Inside a robot's elbow joint, a cup holds motor, reducer and rotor bearing in line. The motor's air gap is only 0.6 mm.

Depths run back from the reducer's mounting face.

- Reducer: body 90 mm across, 27.5 mm deep; flange 115 mm, with 12 M4 screws on a 102 mm circle.
- Casting: seat at 3.5 mm in a 116 mm well, then a 95 mm bore. The screws clamp reducer and cup to it; peak torque 204 N m.
- Stator: 85 mm across, from 36.5 to 59.5 mm, bonded in; windings reach 5.5 mm further at each end.
- Bearing: 37 x 7 mm, from 66.5 to 73.5 mm.
- At 75 mm: a 2 N m brake, three M3 on a 62 mm circle, and a circuit board, three M3 on 87 mm.
- Three motor leads, 2.4 mm thick, leave backward at 38.6 mm radius.
- The motor's heat must reach the casting.
- 60 a year.

With 0.6 mm of air gap, the reducer's pilot, the stator's bore and the bearing's seat must run true to each other. All three are therefore bored in one chucking, in a cup turned from 6061-T6 bar. Aluminium also carries the motor's heat to the casting.

The bores step down from the front: 90 mm for the reducer, 85.05 mm for the stator and 37.03 mm for the bearing. The 0.05 mm over the stator is room for adhesive. A shoulder at 59.5 mm stops the stator, and a 1.2 mm lip closes the bearing's seat.

A 3.5 mm flange lies between reducer and casting, with twelve 4.5 mm holes. It is clamped, so the joint's torque doesn't pass through the cup's thin wall. Behind the pilot the outside drops to 93 mm, which eases it into the casting.

The 8.5 mm floor is thick enough for the brake's threads. The board's threads are blind and sit in the thicker rim. Three 3.6 mm holes pass the leads.

The model, in build123d:

```python
"""Medium motor housing."""

from types import SimpleNamespace as Sizes
from build123d import *

PITCH = {3: 0.5, 4: 0.7, 5: 0.8, 6: 1, 8: 1.25, 10: 1.5, 12: 1.75}
CLEAR = {3: 3.4, 4: 4.5, 5: 5.5, 6: 6.6, 8: 9, 10: 11}
LEAD_IN = 0.5
ARM_DOWEL = Sizes(d=4, l=8, deep=5, z=5, slot_w=4.06, slot_l=8)
ARM_DOWEL.through = 6.6
GASKET = Sizes(t=2, fitted=1.4, inset=1.2, step=20, hole=3.2)
SLIP = 0.09
WEAR_T = 1.5
BOARD_T, STUD = 1.6, 6
POST_ANGLES = (60, 180, 300)
LARGE_BOARD = Sizes(name="Large", d=100, flat=42, hole=20, pcd=87, scale=1.35, sockets={
    "motor": (41, 0, 0, 5.08, 0), "tube power": (-24, 0, 0, 5, 13), "neck power": (-2, -19, 0, 5, 13), "wrist power": (-4, 19, 270, 2.5, 7),
    "tube bus": (5, 16, 270, 0, 2), "neck bus": (8, -31, 0, 0, 2), "encoder": (-12, -36, 270, 0, 2), "brake": (-33, -19, 180, 0, 2)})
SMALL_BOARD = Sizes(name="Small", d=75, flat=30, hole=14, pcd=62, scale=1, sockets={
    "motor": (29, 0, 0, 3.5, 0), "tube power": (-15, 0, 0, 2.5, 7), "neck power": (-1, -13, 0, 2.5, 7),
    "tube bus": (0, 11, 270, 0, 2), "neck bus": (4, -21.5, 0, 0, 2), "encoder": (-10, -24.5, 270, 0, 2), "brake": (-24, -14, 180, 0, 2)})
LARGE = Sizes(
    name="Large", d=160, wall=5, seam=18, drop=68, neck=114, rear=152, fore=94, aft=86, rim=140, flange=11, slope=5, blend=4, cap=30, vents=True,
    spigot=144, socket=18, band=18, radial=Sizes(m=6, n=12, l=16, z=9, deep=13.5), dowel_seat=ARM_DOWEL.deep, speed=120, wire=3.2, lead=2.8,
    gear=Sizes(size=32, od=147, ft=11, pcd=132, m=5, body=115, depth=32.5, face=25, l=65.5, bore=36, shaft=44, out_d=97, out_pcd=84, out_n=16,
               in_d=54, in_pcd=45, in_m=4, series="high-torque", ratio=120, rated=178, peak=459, grams=(2380, 830, 390)),
    motor=Sizes(od=100, stack=25, end=6, gap_d=75, bore=62, slots=24, torque=3.8, rpm=2600, grams=(680, 270)),
    can=Sizes(d=121, flange=4, lead_r=43.5, lead_hole=4.2), bearing=Sizes(name=6805, d=25, od=37, w=7), shaft=Sizes(bore=20, hub=26, flats=23.5, spigot=23),
    brake=Sizes(od=72, h=18, pcd=62, torque=4, screw=25, grams=(400, 60)), ring=Sizes(od=48, h=4, seat=30, nose=30),
    tube=Sizes(d=18, wall=1.5, bearing=Sizes(name=6803, d=17, od=26, w=5)),
    posts=(25, 30), board=LARGE_BOARD, screws=Sizes(gear=25, out=16, grip=9, rotor=30), pass_x=64)
MEDIUM = Sizes(
    name="Medium", d=128, wall=4.5, seam=15, drop=58, neck=90, rear=122, fore=74, aft=68, rim=110, flange=8.5, slope=4, blend=4, cap=18, vents=True,
    spigot=112, socket=15, band=15, radial=Sizes(m=5, n=12, l=16, z=8, deep=13), dowel_seat=ARM_DOWEL.deep, speed=120, wire=2.6, lead=2.4,
    gear=Sizes(size=25, od=115, ft=9, pcd=102, m=4, body=90, depth=27.5, face=21, l=55.5, bore=29, shaft=35, out_d=76, out_pcd=66, out_n=16,
               in_d=42, in_pcd=35.5, in_m=3, series="high-torque", ratio=100, rated=87, peak=204, grams=(1030, 380, 190)),
    motor=Sizes(od=85, stack=23, end=5.5, gap_d=63, bore=51, slots=18, torque=2.3, rpm=2400, grams=(500, 190)),
    can=Sizes(d=95, flange=3.5, lead_r=38.6, lead_hole=3.6), bearing=LARGE.bearing, shaft=LARGE.shaft,
    brake=Sizes(od=72, h=18, pcd=62, torque=2, screw=25, grams=(330, 60)), ring=LARGE.ring, tube=LARGE.tube,
    posts=(25, 10), board=LARGE_BOARD, screws=Sizes(gear=20, out=12, grip=6.5, rotor=30), pass_x=51)
SMALL = Sizes(
    name="Small", d=94, wall=4, seam=12, drop=42, neck=64, rear=88, fore=50, aft=48, rim=78, flange=7, slope=3, blend=3, cap=17, vents=False,
    spigot=80, socket=13, band=15, radial=Sizes(m=4, n=8, l=12, z=9, deep=10), dowel_seat=ARM_DOWEL.through, speed=180, wire=2, lead=1.6,
    gear=Sizes(size=17, od=84, ft=7, pcd=74, m=3, body=64, depth=28.5, face=20, l=56.5, bore=19, shaft=24, out_d=54, out_pcd=46, out_n=12,
               in_d=32, in_pcd=25.5, in_m=3, series="standard", ratio=100, rated=24, peak=54, grams=(510, 180, 110)),
    motor=Sizes(od=60, stack=10, end=4.5, gap_d=43, bore=33, slots=18, torque=0.5, rpm=4000, grams=(140, 54)),
    can=Sizes(d=68, flange=3, lead_r=26.4, lead_hole=2.8), bearing=LARGE.tube.bearing, shaft=Sizes(bore=14, hub=12, flats=16.2, spigot=16),
    brake=Sizes(od=48, h=11, pcd=40, torque=0.6, screw=16, grams=(105, 18)), ring=Sizes(od=31, h=3, seat=25, nose=23),
    tube=Sizes(d=13, wall=1.5, bearing=Sizes(name=6801, d=12, od=21, w=5)),
    posts=(18, 8), board=SMALL_BOARD, screws=Sizes(gear=16, out=8, grip=4, rotor=16), pass_x=35.8)
GEAR_SCREWS = 12
STATOR_RIM = 1.5
READ_GAP = 0.5
HUB_L = 10.5
HUB_SEAT = 4.5
SENSOR = Sizes(side=5, h=1, screen=(9, 7, 0.5))
SHIM_T = 1
for j in (LARGE, MEDIUM, SMALL):  # levels along the axis
    j.lip = j.seam - WEAR_T - GASKET.fitted
    j.top = j.seam + j.socket
    j.seat = j.d - 7
    j.input = j.gear.face + 1 - j.gear.l
    j.stack = j.input - 3
    j.floor = j.stack - j.motor.stack - j.motor.end - 1.5
    j.back = j.floor - j.bearing.w - 1.5
    j.reader = j.back - SHIM_T - j.posts[0]
    j.hub_end = j.reader + SENSOR.h + READ_GAP
    j.shaft_end = j.hub_end + HUB_L - HUB_SEAT
    j.tube_end = j.reader - BOARD_T - SENSOR.h - READ_GAP - j.ring.h
    j.board_z = j.reader - BOARD_T - j.posts[1]
LEAD_ANGLE, LEAD_PITCH = 22, 11  # each motor's three leads leave its cup by three holes
DOWN = (Align.CENTER, Align.CENTER, Align.MAX)
FLIP = Rot(180, 0, 0)


def circle_of(pcd, count, z=0.0, start=0.0):
    return [Rot(0, 0, start + 360 * k / count) * Pos(pcd / 2, 0, z) for k in range(count)]


def drilled(d, deep):
    Cylinder(d / 2, deep, align=DOWN, mode=Mode.SUBTRACT)


def tapped(m, deep):
    """A blind thread, with the core hole running on under it."""
    drilled(m, deep)
    drilled(m - PITCH[m], deep + 2 * PITCH[m] + 0.2)


def half_section(*corners):
    """A section to revolve about z. A corner is (r, z), with a third size for a chamfer, or a negative one for a radius."""
    points = []
    for k, corner in enumerate(corners):
        here = Vector(corner[:2])
        if len(corner) > 2 and corner[2] > 0:
            points += [here + (Vector(corners[i % len(corners)][:2]) - here).normalized() * corner[2] for i in (k - 1, k + 1)]
        else:
            points.append(here)
    with BuildSketch(Plane.XZ) as section:
        Polygon(*points, align=None)
        for corner in corners:
            if len(corner) > 2 and corner[2] < 0:
                fillet(section.vertices().sort_by_distance(corner[:2])[0], -corner[2])
    return section.sketch


def lead_holes(j, z):
    return [Rot(0, 0, k * LEAD_PITCH - LEAD_ANGLE) * Pos(j.can.lead_r, 0, z) for k in (-1, 0, 1)]


j = MEDIUM

g, m, b = j.gear, j.motor, j.bearing
pilot, waist = (j.can.d - SLIP) / 2, min(m.od + 8, j.can.d - 0.6) / 2
step, shoulder, bore = -g.depth - 0.5, j.stack - m.stack, m.od / 2 + 0.025
with BuildPart() as can:
    revolve(half_section(
        (g.body / 2, 0, LEAD_IN), (g.od / 2 - 0.2, 0, 0.3), (g.od / 2 - 0.2, -j.can.flange, 0.3), (pilot, -j.can.flange), (pilot, step - 3),
        (waist, step - 4 - pilot + waist), (waist, j.back, LEAD_IN), (b.od / 2 - 1.5, j.back), (b.od / 2 - 1.5, j.back + 1.2), (b.od / 2 + 0.015, j.back + 1.2), (b.od / 2 + 0.015, j.floor, 0.3),
        (m.od / 2 - STATOR_RIM, j.floor), (m.od / 2 - STATOR_RIM, shoulder), (bore, shoulder), (bore, step, LEAD_IN), (g.body / 2, step)), Axis.Z)
    with Locations(*circle_of(g.pcd, GEAR_SCREWS, 0, 180 / GEAR_SCREWS)):
        drilled(CLEAR[g.m], j.can.flange)
    with Locations(*[place * FLIP for place in circle_of(j.brake.pcd, 3, j.back, 120)]):
        drilled(3, j.floor - j.back)
    with Locations(*[place * FLIP for place in circle_of(j.board.pcd, 3, j.back, POST_ANGLES[0])]):
        if j.board.pcd + 3 < m.od - 2 * STATOR_RIM:
            drilled(3, j.floor - j.back)
        else:
            tapped(3, STUD + 0.6)
    with Locations(*lead_holes(j, j.floor)):
        drilled(j.can.lead_hole, j.floor - j.back)

result = can.part
```
